- Job: holds two nested compression springs that help a robot's shoulder, and rocks through 31° as the arm moves.
- Datum: the rocking axis (y); x points towards the pulling rod.
- Pivot shafts: Ø50 ends seated at y = ±140, each held by an M16 screw on the axis. Their bearings are centred on y = ±172. The supports leave 302 mm between them, and a beam lies 158 mm below the axis.
- Springs: Ø220 outside / Ø168 inside, and Ø158 / Ø120. Both press forward on x = 366.
- Piston: Ø222, rear face from x = -196 to -2.
- Rod bush: Ø66, 70 long, with a Ø94 flange seated at x = 405 and four M5 screws on Ø81.
- Rear closing plate: at x = -200, eight M10 screws on Ø266. It holds 19 kN if the rod is disconnected.
- Load: 19 to 38 kN of spring push at every stroke.
- Wood dust outside. 1,500 a year.

The part is a long pot with a closed front, two side bosses and a rear flange. Sand-cast ductile iron gives all of that over one core.

The wall is 12 mm. Along its length 38 kN gives only 38,000 / 8,970 mm² = 4 MPa, and there pouring sets it. The bosses ask for more: each shaft takes its 19 kN at y = ±172, 53 mm outside the middle of the wall, and so bends the wall with 1.0 kN·m. Reckoned as a flat plate round the Ø88 boss, it sees 3 × 1,007,000 / (π × 44 × 12²) = 152 MPa, and each stroke swings that by ±38 MPa. The common 400 grade of ductile iron yields at 250 MPa, so 12 mm holds; 9 mm would not. The front wall takes the whole push in bending, so it thickens from about 15 mm at the bore to 30 mm near the nose.

The Ø226 bore stays as cast: it leaves the outer spring 3 mm a side and the piston 2 mm. A Ø116 step inside the front wall centres the inner spring.

Only the working faces are machined: the rear flange, the nose with its Ø66 seat, and the two Ø88 bosses. Each boss has a 10 mm deep recess, so that the shaft's collar and not its screw carries the 19 kN per side. The rear flange is Ø294 and 32 mm thick.

The model, in FreeCAD:

```python
"""Balancer housing."""

import math
import FreeCAD as App
import Part
from FreeCAD import Vector


def polar(r, angle, centre=(0, 0)):
    return centre[0] + r * math.cos(math.radians(angle)), centre[1] + r * math.sin(math.radians(angle))


def circle_of(pcd, count, start=0, centre=(0, 0)):
    return [polar(pcd / 2, start + 360 * k / count, centre) for k in range(count)]


RUN_OUT, DRILL_POINT = 3, 118  # pitches drilled past a thread; degrees
CAN_R, CAN_BORE, CAN_REAR, CAN_WALL_X, CAN_NOSE, CAN_FLANGE, CAN_BOSS = 125, 113, -200, 366, 405, 294, 150


def outline(corners):
    """A face in the XZ plane through corners (radius, x) or (radius, x, blend)."""
    points = [Vector(c[1], 0, c[0]) for c in corners]
    ends, arcs = [], []
    for k, corner in enumerate(corners):
        p = points[k]
        if len(corner) == 2:
            ends.append((p, p))
            arcs.append(None)
            continue
        radius = corner[2]
        u = (points[k - 1] - p).normalize()
        v = (points[(k + 1) % len(points)] - p).normalize()
        half = u.getAngle(v) / 2
        start = p + u * (radius / math.tan(half))
        end = p + v * (radius / math.tan(half))
        middle = p + (u + v).normalize() * (radius / math.sin(half) - radius)
        ends.append((start, end))
        arcs.append(Part.Arc(start, middle, end).toShape())
    edges = []
    for k, arc in enumerate(arcs):
        if arc:
            edges.append(arc)
        edges.append(Part.LineSegment(ends[k][1], ends[(k + 1) % len(ends)][0]).toShape())
    return Part.Face(Part.Wire(edges))


def round_body(profile):
    """A solid turned about X through corners (radius, x) or (radius, x, blend)."""
    face = outline([(0, profile[0][1]), *profile, (0, profile[-1][1])])
    return face.revolve(Vector(0, 0, 0), Vector(1, 0, 0), 360)


def balancer_skin():
    nose_x = CAN_WALL_X + 32
    nose_r = 50 - 3 * (CAN_NOSE - nose_x) / 22  # the nose narrows by 3 over a length of 22
    can = round_body([(CAN_FLANGE / 2, CAN_REAR), (CAN_FLANGE / 2, CAN_REAR + 32, 8), (CAN_R, CAN_REAR + 50, 12),
                      (CAN_R, CAN_WALL_X + 12, 20), (50, nose_x, 6), (nose_r, CAN_NOSE)])
    bosses = Part.makeCylinder(44, 2 * CAN_BOSS, Vector(0, -CAN_BOSS, 0), Vector(0, 1, 0))
    skin = can.fuse(bosses).removeSplitter()
    # a fillet where the bosses meet the can
    joints = [e for e in skin.Edges if CAN_R - 8 < abs(e.CenterOfMass.y) < CAN_R]
    return skin.makeFillet(10, joints)


def balancer_room():
    return round_body([(CAN_BORE, CAN_REAR - 90), (CAN_BORE, CAN_WALL_X, 3), (58, CAN_WALL_X, 2), (57, CAN_WALL_X - 14, 3),
                       (41, CAN_WALL_X - 16, 4), (40, CAN_NOSE - 76), (30, CAN_NOSE - 76), (30, CAN_NOSE + 60)])


skin = balancer_skin()
room = balancer_room()
tools = []

# end plate: M10
for y, z in circle_of(266, 8, 22.5):
    tools.append(Part.makeCylinder(5, 56, Vector(CAN_REAR, y, z), Vector(1, 0, 0)))

# bush, with a lead-in
tools.append(Part.makeCylinder(33, 71, Vector(CAN_NOSE - 72, 0, 0), Vector(1, 0, 0)))
tools.append(Part.makeCone(33, 34, 1, Vector(CAN_NOSE - 1, 0, 0), Vector(1, 0, 0)))

# bush screws: M5
drill_r, deep = 4.2 / 2, 10 + RUN_OUT * 0.8
point = drill_r / math.tan(math.radians(DRILL_POINT / 2))
for y, z in circle_of(81, 4, 45):
    tools.append(Part.makeCylinder(2.5, 10, Vector(CAN_NOSE, y, z), Vector(-1, 0, 0)))
    tools.append(Part.makeCylinder(drill_r, deep, Vector(CAN_NOSE, y, z), Vector(-1, 0, 0)))
    tools.append(Part.makeCone(drill_r, 0, point, Vector(CAN_NOSE - deep, y, z), Vector(-1, 0, 0)))

# recess and M16 screw in each boss
for s in (1, -1):
    up = Vector(0, s, 0)
    tools.append(Part.makeCylinder(25, 9.5, up * (CAN_BOSS - 10), up))
    tools.append(Part.makeCone(25, 25.5, 0.5, up * (CAN_BOSS - 0.5), up))
    tools.append(Part.makeCylinder(8, 32, up * (CAN_BOSS - 10), up * -1))

part = skin.cut(room)
for tool in tools:
    part = part.cut(tool)

result = part.removeSplitter()
Part.show(result)
```
